This cover closes the open side of a robot's cast aluminium lower arm, over belts and wiring. Datum is the shoulder axis in the rim's plane, x toward the elbow. The rim follows R75 about (0, 0) and R60 about both (420, 0) and (426.5, 0). Tangent lines join them to a hollow R110 about (248, -123) and a full R150 about (246, -39).

M4 threads lie level with the rim at (-19, -64), (121, -37), (246, -5), (339, -28), (440, -50), (-47, 47), (104, 82), (255, 102), (358, 77) and (440, 50). Inside, cable brackets rise 23 mm near (54, 4) and (366, 4), and screw heads 11 mm high come within 9.9 mm of the edge. It carries only knocks, indoors at 5 to 40 °C. The yearly need is 1,500.

A large, light shell that only takes knocks suits PC-ABS, moulded with a 2.5 mm wall. The outline is the rim's own.

From the edge the shell slopes inward as it rises, steep enough at first to pass closely over the screw heads. It clears the nearest, at (150, 84), by only about 0.3 mm. Heat or a knock can shift the cover by the 0.6 mm of play in its holes, so as drawn it can rub there. In ARM_2_CROWN, (9, 5) and (18, 14) must become (9, 4) and (18, 13): that moves the shell 1 mm outward at the heads, which is more than the play. It reaches 32.3 mm, 52 mm in from the edge. That leaves 29.8 mm inside, for brackets of 23 mm. The slope also lets the part leave its mould.

Each screw sits on a 2.5 mm floor in a recess that runs out through the side, so no slide is needed. The recesses are 10 mm wide at the floor, for M4 pan heads, with 1.5° of draft.

The farthest screws are 497 mm apart. Over 35 K, plastic and aluminium differ by 0.000052 x 497 x 35 = 0.9 mm. The holes are therefore 5.2 mm: 0.6 mm of play at each end gives 1.2 mm.

CAD program (CadQuery, mm):

```python
"""Arm 2 cover."""

from math import acos, atan2, cos, degrees, hypot, radians, sin, tan
import cadquery as cq


def polar(r, angle):
    return r * cos(radians(angle)), r * sin(radians(angle))


LOWER_ARM = 420
COVER_WALL, RECESS, RECESS_DRAFT = 2.5, 10, 1.5
DRUM_R = 75
BEAM_LIP = 6.5
ELBOW_R = 58.5
BEAM_FRONT, BEAM_BACK = (248, -123, -110), (246, -39, 150)  # arcs of the bend: centre and radius
ARM_2_CROWN = [(0, 0), (9, 5), (18, 14), (26, 27), (31, 42), (32.3, 52)]
ARM_2_SCREWS = [(-19, -64, 253), (121, -37, 284), (246, -5, 270), (339, -28, 252), (440, -50, 285),
                (-47, 47, 135), (104, 82, 98), (255, 102, 87), (358, 77, 70), (440, 50, 75)]
ARM_2_COVER_HOLE = 5.2  # room for the long moulding's shrinkage and heat


def band(z, circles, inset=0):
    """The wire of a band laid anticlockwise round circles (x, y, r); it passes inside those of negative radius."""
    circles = [(x, y, r - inset) for x, y, r in circles]
    pairs = list(zip(circles, circles[1:] + circles[:1]))
    normals = [degrees(atan2(b[1] - a[1], b[0] - a[0]) - acos((a[2] - b[2]) / hypot(b[0] - a[0], b[1] - a[1]))) for a, b in pairs]

    def rim(c, angle):
        x, y = polar(c[2], angle)
        return c[0] + x, c[1] + y

    outline = cq.Workplane("XY", origin=(0, 0, z)).moveTo(*rim(circles[0], normals[-1]))
    for k, (a, b) in enumerate(pairs):
        sweep = (normals[k] - normals[k - 1]) % 360 - 360 * (a[2] < 0)
        outline = outline.threePointArc(rim(a, normals[k] - sweep / 2), rim(a, normals[k])).lineTo(*rim(b, normals[k]))
    return outline.close().val()


def inside(profile, wall):
    """A crown's (rise, inset) rows, a wall further in; the first row stays in its plane."""
    rows = []
    for k, (rise, inset) in enumerate(profile):
        (a, p), (b, q) = profile[max(k - 1, 0)], profile[min(k + 1, len(profile) - 1)]
        slope = atan2(q - p, b - a)
        rows.append((rise, inset + wall / cos(slope)) if k == 0 else (rise - wall * (1 if k == len(profile) - 1 else sin(slope)), inset + wall * cos(slope)))
    return rows


def lugs(screws, d, z0, z1, draft=0):
    """Round-nosed bodies that run outward from cover screws: their recesses, and the bosses round and under them."""
    bodies = []
    for x, y, way in screws:
        dx, dy = polar(25, way)
        ends = [(x, y, d / 2), (x + dx, y + dy, d / 2 + 1)]
        bodies.append(cq.Solid.makeLoft([band(z, ends, (z0 - z) * tan(radians(draft))) for z in (z0, z1)], True))
    return cq.Workplane("XY").newObject(bodies)


def cover_bodies(shape, screws, high):
    """A cover's outside with its screw recesses, and its room with their bosses."""
    outer = shape(0).cut(lugs(screws, RECESS, COVER_WALL, high, RECESS_DRAFT))
    room = shape(COVER_WALL).cut(lugs(screws, RECESS + 4, -1, high, RECESS_DRAFT))
    return outer, max(room.solids().vals(), key=lambda s: s.Volume())


def beam_plan(z, inset, lip=BEAM_LIP):
    return band(z, [(0, 0, DRUM_R), BEAM_FRONT, *((LOWER_ARM + x, 0, ELBOW_R + 1.5) for x in (0, lip)), BEAM_BACK], inset)


def arm_2_dome(wall):
    return cq.Workplane(obj=cq.Solid.makeLoft([beam_plan(rise, inset) for rise, inset in inside(ARM_2_CROWN, wall)]))


outer, room = cover_bodies(arm_2_dome, ARM_2_SCREWS, 35)
rods = (
    cq.Workplane("XY")
    .pushPoints([screw[:2] for screw in ARM_2_SCREWS])
    .circle(ARM_2_COVER_HOLE / 2)
    .extrude(COVER_WALL)
)

result = outer.cut(room).cut(rods)
```
